- Covers the drive line in the middle of a robot's lift, where many cables pass overhead.
- Datum: the gearbox's centre on the shaft axis; x along the shaft, z up.
- The gearbox is 80 mm square, with its top at z = 40 mm and M6 threads there at (33, 33) and (−33, −33) mm.
- Its motor leaves towards −y through a flange 80 mm square.
- Shafts leave both ways along x. Couplings of 36 mm diameter lie between 47 and 103 mm on each side.
- Chassis walls stand at x = −70 and +310 mm; the drive line passes through them.
- The floor is at z = −61 mm, and an equipment tray begins at z = 63 mm.
- The gearbox stands on a welded steel pad, 90 mm along x and 84 mm along y, with its top at z = −45 mm.
- It must lift off upwards. 300 a year.

One channel from wall to wall roofs everything that turns here, and the gearbox's top is a ready seat for it. I bend it from 1.5 mm DC01: two bends, laser-cut holes, no welding.

The length is 374 mm, which leaves 3 mm to each wall. Inside it is 86 mm wide, 3 mm clear of the gearbox on each side, and its roof lies directly on the gearbox at z = 40 mm. Two 6.6 mm holes take the screws. With its top at 41.5 mm it stays well under the tray.

The sides reach down to z = −53 mm, 8 mm above the floor, so no cable slips under easily. The side away from the motor passes the gearbox's pad with 1 mm to spare; if its bend closes a little, the sheet springs aside. The sides also stiffen the long end, which overhangs the gearbox by 267 mm.

On the motor's side the wall is cut away only from x = −46 to +46 mm. That clears the 80 mm flange by 6 mm at each end of the cut and lets the hood lift straight off. A cut running out to the near end would leave 20 mm of the near coupling open on that side, and a cable that sags in there can be caught. The 21 mm of wall that stay at the near end cover it.

CAD program (build123d, mm):

```python
"""Line hood. Lies on the lift's gearbox, and covers its couplings and the long shaft from mid wall to mid wall.
x = 0 lies midway between the walls, so the gearbox's centre is at x = -120; z = 0 is the shaft axis."""

from build123d import *

GROUND_GAP = 30
SKIN = 1.5
FLOOR_T = 6
FLOOR_Z = GROUND_GAP + FLOOR_T
MID_WALL_X = 190
SHAFT_UP = 45
BASE, BED_T = (90, 484, 13), 3  # a base and its resin bed elsewhere in the lift; the gearbox's pad is as high as both together
JACK_Z = FLOOR_Z + BED_T + BASE[2]
SHAFT_Z = JACK_Z + SHAFT_UP
GEARBOX_X = -120
BOX = 80
JACK_SCREWS = 66
HOOD_GAP = 3
CLEAR = {3: 3.4, 4: 4.5, 5: 5.5, 6: 6.6, 8: 9, 10: 11}
Z = Vector(0, 0, 1)
QUARTERS = [(1, 1), (1, -1), (-1, -1), (-1, 1)]


def grid(dx, dy):
    return [(sx * dx / 2, sy * dy / 2) for sx, sy in QUARTERS]


def between(x0, x1, y0, y1):
    """The corners of a rectangle given by its edges."""
    return [(x0, y0), (x1, y0), (x1, y1), (x0, y1)]


def nearest(things, point):
    return min(things, key=lambda thing: (thing.center() - Vector(point)).length)


def bent(line, t, r):
    """Section of a bent sheet: line runs along one face, the metal lies to its left, r is the inside radius."""
    line = [Vector(p) for p in line]
    lefts = [Z.cross((b - a).normalized()) for a, b in zip(line, line[1:])]
    other = [p + (a + b) * (t / (1 + a.dot(b))) for p, a, b in zip(line, [lefts[0], *lefts], [*lefts, lefts[-1]])]
    with BuildSketch() as section:
        Polygon(*line, *other[::-1], align=None)
        for p, q, a, b in zip(line[1:], other[1:], lefts, lefts[1:]):
            inner, outer = (q, p) if a.cross(b).Z > 0 else (p, q)
            fillet(nearest(section.vertices(), inner), r)
            fillet(nearest(section.vertices(), outer), r + t)
    return section.sketch


GEARBOX = Location((GEARBOX_X, 0, SHAFT_Z), (0, 0, 90))
FOOT_SCREWS, TOP_SCREWS = (grid(JACK_SCREWS, JACK_SCREWS)[k::2] for k in (0, 1))  # one diagonal holds a jack or box down, the other its cap or hood

half, low, end = BOX / 2 + 3, FLOOR_Z + 8 - SHAFT_Z, MID_WALL_X - HOOD_GAP
with BuildPart() as hood:
    with BuildSketch(Plane.YZ):
        add(bent([(-half, low), (-half, BOX / 2), (half, BOX / 2), (half, low)], SKIN, SKIN))
    extrude(amount=end, both=True)
    with BuildSketch():
        Polygon(*between(GEARBOX_X - half - HOOD_GAP, GEARBOX_X + half + HOOD_GAP, -BOX, 2 * SKIN - half), align=None)  # for the motor's flange; the wall beyond it covers the near coupling
    extrude(amount=BOX, both=True, mode=Mode.SUBTRACT)
    with Locations(GEARBOX * Pos(0, 0, BOX / 2 + SKIN - SHAFT_Z)), Locations(*TOP_SCREWS):
        Hole(CLEAR[6] / 2, SKIN)

result = hood.part
```
